- Thin layer between a springy plastic waist shell and the foam lining that touches the wearer of a walking exoskeleton. It holds the lining in place and comes out for washing.
- Clings to hook tape glued inside the shell, and is laid anew when the waist width changes.
- Datum: the spine, along the layer; heights above the hip axes.
- The shell is two halves, each set up to 30 mm inward or 20 mm outward for other widths. At the standard width it reaches from 31 to 406 mm each way. Its lower edge is at 52 mm, rising to 135 mm in front; its upper edge is at 224 to 212 mm. The pad must cover it and nearly meet over the belly, 510 mm from the spine.
- Heads standing out of the shell at the standard width, each side: 14 mm across at 60 (heights 76, 205), which stay there at every width; 9 mm at 237 and 262 (104, 141, 162) and at 250 (127, 155); 5.2 mm at 378 (148, 160, 172, 184).
- Body heat and sweat. 20 a year.

Loop fabric is the natural choice, since the shell already carries hook tape. It is 0.5 mm thick and cut flat in one piece, about 1,019 mm long, so no seam lies against the back. At 20 a year it is cut to a pattern.

The lower edge runs at 42 mm round the back and sides, 10 mm below the shell, then rises in front to free the thighs. The upper edge climbs to 268 mm at the spine, well above the shell, so the wearer leans on cloth and foam there and not on a plastic rim. The ends stop 2 mm apart over the belly at the standard width. At the widest they stand 82 mm apart, and at the narrowest they lap by 118 mm.

The cloth has 28 holes: 15 mm, 10 mm and 6 mm, each about 1 mm larger than its head. It then lies flat on the shell, and the heads sink into the foam behind it. The holes match the standard width only. At any other width only the four heads at the back still meet their holes; the other 24 lie wholly or partly under the cloth.

The part in build123d (millimetres):

```python
"""Waist pad as worn: x forward and z up from the hip axes, y to the left from the wearer's middle. The spine is at x = -147.5, y = 0."""

import math
from collections import namedtuple
from itertools import accumulate
from build123d import *

def sin(angle):
    return math.sin(math.radians(angle))


def cos(angle):
    return math.cos(math.radians(angle))


def grid(xs, ys):
    return [(x, y) for x in xs for y in ys]


Strip = namedtuple("Strip", "start heading steps thick width")
HALF_WIDTH = 215  # from the wearer's middle to the plane from which each leg's parts are measured
STRAP_CLAMP_RIVETS = grid((-6, 6), (0,))
HINGE_UP, HINGE_IN = 76, -17  # the hinge on which a leg swings sideways: up from the hip axis, and from that plane
HINGE_Y = HALF_WIDTH + HINGE_IN
FORK_T = 16
STAY_X = -41.5
STAY_T = 5
STAY_SCREWS = grid((STAY_X - 12.5, STAY_X + 12.5), (28, 65, 86))
SHELL_Y = HINGE_Y - FORK_T / 2 - STAY_T
SHELL_BACK = -149
SHELL_FRONT = 80
SHELL_REAR_R = 93
SHELL_FRONT_R = 100
SHELL_T = 1.5  # the front ends of the shell spring open 70 mm each for the wearer, with under 20 N
BACK_SPACER_Y = 60
TOP_SPACER_Z = 205
WAIST_PAD_T = 0.5
HEAD_ROOM = {"belt": 6, "stay": 10, "box": 10, "back": 15}  # holes in the pad's outer cloth; the lining runs unbroken over the heads
PAD_LOW = [(0.66, 42, 30), (0.83, 104, 30), (1, 84, 0)]
PAD_HIGH = [(1, 216, 0), (0.8, 224, 300), (0.15, 268, 300)]
BELT_Z = 166
BELT_RIVET_ANGLE = 28
BELT_CLAMPS = (-12, 12)
BELT_RIVETS = [clamp + rivet for clamp in BELT_CLAMPS for rivet, _ in STRAP_CLAMP_RIVETS]
CONTROL_AT = (-40, 141)
CONTROL_FEET = grid([STAY_X - CONTROL_AT[0]], (-14, 14))


def rounded(corners):
    """A closed outline through corners (x, y, radius)."""
    with BuildSketch() as outline:
        area = sum(a[0] * b[1] - b[0] * a[1] for a, b in zip(corners, corners[1:] + corners[:1]))
        Polygon(*[corner[:2] for corner in corners][::1 if area > 0 else -1], align=None)
        for x, y, radius in corners:
            if radius:
                fillet(outline.vertices().sort_by_distance((x, y, 0))[0], radius)
    return outline.sketch


def k_factor(strip, radius):
    return 0.38 if radius <= strip.thick else 0.43 if radius <= 3 * strip.thick else 0.5


def stations(strip):
    """Where each step begins in the flat, and where the last one ends."""
    marks = [0]
    for step in strip.steps:
        bent = isinstance(step, tuple)
        marks.append(marks[-1] + (math.radians(abs(step[0])) * (step[1] + k_factor(strip, step[1]) * strip.thick) if bent else step))
    return marks


def on_strip(strip, s, z=0, depth=0):
    """The plane at a place of the flat: x along the strip, z into its thickness."""
    at, marks = Pos(strip.start) * Rot(0, 0, strip.heading), stations(strip)
    at *= Pos(min(s, 0), 0)
    for step, begin, end in zip(strip.steps, marks, marks[1:]):
        share = min(max((s - begin) / (end - begin), 0), 1)
        if isinstance(step, tuple):
            radius = step[1] + strip.thick if step[0] > 0 else -step[1]
            at *= Pos(0, radius) * Rot(0, 0, step[0] * share) * Pos(0, -radius)
        else:
            at *= Pos(step * share, 0)
    return Plane(at * Pos(max(s - marks[-1], 0), depth, z) * Rot(-90, 0, 0))


def strip_section(strip):
    marks = stations(strip)
    spans = list(zip(strip.steps, marks, marks[1:]))
    with BuildSketch() as section:
        with BuildLine():
            for depth in (0, strip.thick):
                for step, begin, end in spans:
                    points = [on_strip(strip, s, 0, depth).origin for s in (begin, (begin + end) / 2, end)]
                    ThreePointArc(*points) if isinstance(step, tuple) else Line(points[0], points[2])
            for s in (0, marks[-1]):
                Line(on_strip(strip, s).origin, on_strip(strip, s, 0, strip.thick).origin)
        make_face()
    return section.sketch


def wrapped(strip, outline):
    """A flat outline laid round a strip, with its edges square to the face."""
    def section(s):
        heights = []
        for edge in outline.edges():
            a, b = sorted((edge @ 0, edge @ 1), key=lambda p: p.X)
            if b.X - a.X > 1e-3 and a.X - 1e-4 <= s <= b.X + 1e-4:
                if edge.geom_type == GeomType.LINE:
                    heights.append(a.Y + (b.Y - a.Y) * (s - a.X) / (b.X - a.X))
                else:
                    centre = edge.arc_center
                    heights.append(centre.Y + math.copysign(math.sqrt(max(edge.radius ** 2 - (s - centre.X) ** 2, 0)), (edge @ 0.5).Y - centre.Y))
        plane = on_strip(strip, s)
        return [plane.from_local_coords((0, -z, depth)) for z, depth in ((min(heights), 0), (max(heights), 0), (max(heights), strip.thick), (min(heights), strip.thick))]

    marks = sorted([*stations(strip), *[v.X for v in outline.vertices()]])
    marks = marks[:1] + [b for a, b in zip(marks, marks[1:]) if b - a > 0.01]
    faces = [Face(Wire.make_polygon(section(s))) for s in (marks[0], marks[-1])]
    for begin, end in zip(marks, marks[1:]):
        sections = [section(begin + (end - begin) * (1 - cos(angle)) / 2) for angle in range(0, 181, 10)]
        run = [0, *accumulate(max((p - q).length for p, q in zip(a, b)) for a, b in zip(sections, sections[1:]))]
        rails = [Edge.make_spline(list(points), parameters=run) for points in zip(*sections)]
        faces += [Face.make_surface_from_curves(a, b) for a, b in zip(rails, rails[1:] + rails[:1])]
    return Solid(Shell(faces))


def bent(strip, holes=(), outline=None):
    """A strip as bent, with holes (along, across, diameter, and a slot's travel), and trimmed square to its face along an outline of the flat."""
    with BuildPart() as part:
        if outline is None:
            extrude(strip_section(strip), amount=strip.width / 2, both=True)
        else:
            add(wrapped(strip, outline))
        for s, z, d, *travel in holes:
            with BuildSketch(on_strip(strip, s, z, strip.thick / 2)):
                SlotCenterToCenter(*travel, d) if travel else Circle(d / 2)
            extrude(amount=strip.thick / 2 + 0.5, both=True, mode=Mode.SUBTRACT)
    return part.part


def waist_strip(inset, thick, gap_angle=0):
    """Round the waist from the left front to the right front; without a gap it closes over the belly."""
    front, rear = SHELL_FRONT_R - inset - thick, SHELL_REAR_R - inset - thick
    side, belly = SHELL_FRONT - SHELL_BACK - SHELL_FRONT_R - SHELL_REAR_R, SHELL_Y - SHELL_FRONT_R
    half = [(90 - gap_angle, front), side, (90, rear)]
    start = (SHELL_FRONT - SHELL_FRONT_R + (front + thick) * cos(gap_angle), belly + (front + thick) * sin(gap_angle))
    if not gap_angle:
        half, start = [belly - 1, *half], (start[0], 1)
    return Strip(start, 90 + gap_angle, [*half, 2 * (SHELL_Y - SHELL_REAR_R), *half[::-1]], thick, 300)


def waist_outline(strip, low, high):
    middle = stations(strip)[-1] / 2
    half = low + high
    return rounded([(middle * (1 + share), z, r) for share, z, r in half] + [(middle * (1 - share), z, r) for share, z, r in half[::-1]])


def waist_holes(strip, sizes, settings=(0,)):
    """For the belt's rivets, and the screws of stays, boxes and back spacers. Given several settings, the last get slots; the pad gives none, so all its holes are round."""
    marks = stations(strip)
    front = len(marks) // 2 + 2
    middle, flat = marks[-1] / 2, marks[front - 1] - marks[-1] / 2 - SHELL_BACK - SHELL_REAR_R
    rivet = marks[front] + (marks[front + 1] - marks[front]) * (90 - BELT_RIVET_ANGLE) / strip.steps[front][0] - middle
    travel = [settings[-1] - settings[0]] * (len(settings) > 1)
    half = [*[(rivet, BELT_Z + z, sizes["belt"]) for z in BELT_RIVETS], *[(flat + x, HINGE_UP + z, sizes["stay"]) for x, z in STAY_SCREWS],
            *[(flat + CONTROL_AT[0] + x, CONTROL_AT[1] + z, sizes["box"]) for x, z in CONTROL_FEET],
            *[(BACK_SPACER_Y - (settings[0] + settings[-1]) / 2, z, sizes["back"], *travel) for z in (HINGE_UP, TOP_SPACER_Z)]]
    return [(middle + hand * s, *rest) for s, *rest in half for hand in (-1, 1)]


def waist_pad():
    strip = waist_strip(SHELL_T, WAIST_PAD_T)
    return strip, waist_holes(strip, HEAD_ROOM), waist_outline(strip, PAD_LOW, PAD_HIGH)


result = bent(*waist_pad())
```
